This part closes the open end of a drawn steel motor can and carries the rotor's rear bearing on the can's centre line. With the seat's floor in the can as datum, the mouth is 23.30 mm in bore and 1.4 mm deep, with two opposite notches 2.8 mm wide through a wall of 12.15 mm outer radius; the bearing has a 4.84 mm body reaching 2.2 mm outward and a 6.6 mm flange on the inside; two plastic posts of 2.1 × 6.5 mm, their thin side radial, pass out 9.05 mm from the axis in line with the notches; and a circuit board with a 7 mm central hole lies 1.8 mm outward, its wire ends standing 0.3 mm toward the motor. The bearing brings only about 1 N sideways, but the closure must not loosen in a parcel, and 200,000 are wanted a year.

The load is small and what counts is a true bearing seat at low cost, so the cover is blanked and drawn from 0.8 mm DC01, then plated.

The disc is 23.32 mm across, 0.02 mm tight in the mouth, and seats steel on steel. At 0.8 mm thick it leaves 0.6 mm of the can's rim standing, enough to stake over it. It also stays 0.7 mm clear of the board's wire ends. Two keys, 2.7 mm wide and reaching 12.1 mm from the axis, set its angle.

A boss drawn 2.1 mm outward makes a 4.80 mm bore, 2.9 mm long with the sheet, which holds the bearing's body 0.04 mm tight. Its 6.4 mm outside passes the board's hole with 0.3 mm all round. The bore's inner mouth is rounded by 0.5 mm, which the bearing's flange covers.

Two windows of 2.3 × 6.7 mm clear the posts by 0.1 mm on each side.

The model, in OpenSCAD:

```openscad
// Rear cover. z = 0 is the disc's outer face; the seat's floor lies at z = 0.8, and outward is -z.

$fn = 192;

CAN_D = 24.4;
CAN_T = 0.8;
SEAT_D = 23.3;
SEAT_GRIP = 0.02;
BOSS_D = 6.4;
BOSS_ROOT_R = 0.25;
BOSS_BORE = BOSS_D - 2 * CAN_T;
KEY_NOTCH_W = 2.8;
STAKE_L = 0.6;
COVER_D = SEAT_D + SEAT_GRIP;
KEY_W = KEY_NOTCH_W - 0.1;
KEY_R = CAN_D / 2 - 0.1;
COVER_BOSS_H = 1.5 + STAKE_L;  // 1.5 beyond the rim
POST_W = 6.5;
POST_T = 2.1;
WINDOW_GAP = 0.1;
TERMINAL_SPAN = 18.1;
WINDOW_R = 0.5;
eps = 0.01;

// The cover's outline: a disc with a key for each notch of the can.
module keyed_disc(d) {
    intersection() {
        square([CAN_D, KEY_W], center = true);
        circle(KEY_R);
    }
    circle(d = d);
}

// A round bar from z0 up to z1 that flares with radius r into the face at z1, and runs on by over.
module flared_bar(d, z0, z1, r, over) {
    rotate_extrude()
        polygon(concat(
            [[0, z0], [d / 2, z0]],
            [for (i = [0:24]) let (a = 180 - i * 90 / 24)
                [d / 2 + r + r * cos(a), z1 - r + r * sin(a)]],
            [[d / 2 + r, z1 + over], [0, z1 + over]]
        ));
}

module rounded_rectangle(x, y, r) {
    offset(r = r)
        square([x - 2 * r, y - 2 * r], center = true);
}

difference() {
    union() {
        linear_extrude(CAN_T)
            keyed_disc(COVER_D);
        flared_bar(BOSS_D, -COVER_BOSS_H, 0, BOSS_ROOT_R, CAN_T / 4);
    }

    // Bore, with a rounded mouth
    flared_bar(BOSS_BORE, -COVER_BOSS_H - eps, CAN_T, 2 * BOSS_ROOT_R, eps);

    // Terminal windows
    for (side = [-1, 1])
        translate([side * TERMINAL_SPAN / 2, 0, -eps])
            linear_extrude(CAN_T + 2 * eps)
                rounded_rectangle(POST_T + 2 * WINDOW_GAP, POST_W + 2 * WINDOW_GAP, WINDOW_R);
}
```
